Both foam ears of a display giraffe hang on one support that crosses the head from side to side. With the head's middle plane as datum, the ears' roots are centred 90 mm out on each side and the ears are about 210 mm long; the support lies across the top of a 25.4 mm round skull tube and passes a 6.6 mm hole in a steel plate that stands 12.7 to 17.5 mm to the right. In a 25 m/s gust each ear pulls with about 8 N, some 190 mm from the middle. One per head makes 30 a year.

One straight rod through the head serves both ears and keeps them in line, with no bends and no left or right version.

The plate's 6.6 mm hole suits 6.35 mm rod, which slides in and is welded there. The left ear has the longer arm back to that weld, about 205 mm. A gust of 8 N then gives 1,640 N mm over 25 mm³, or 65 MPa, well inside what S235 bears.

At 250 mm the rod reaches 125 mm to each side. That is 35 mm past the centre of each ear's root, enough length to glue the foam on, while the rest of the ear stays soft and can flex.

It is sawn square from bar and painted with the skull's frame.

The part in FreeCAD (millimetres):

```python
"""Ear wire, along z from its left end at z = 0; the head's middle plane is at z = 125."""

import FreeCAD as App
import Part
from FreeCAD import Vector

HOOP_ROD = 6.35
EAR_WIRE_LONG = 250

result = Part.makeCylinder(HOOP_ROD / 2, EAR_WIRE_LONG)
Part.show(result)
```
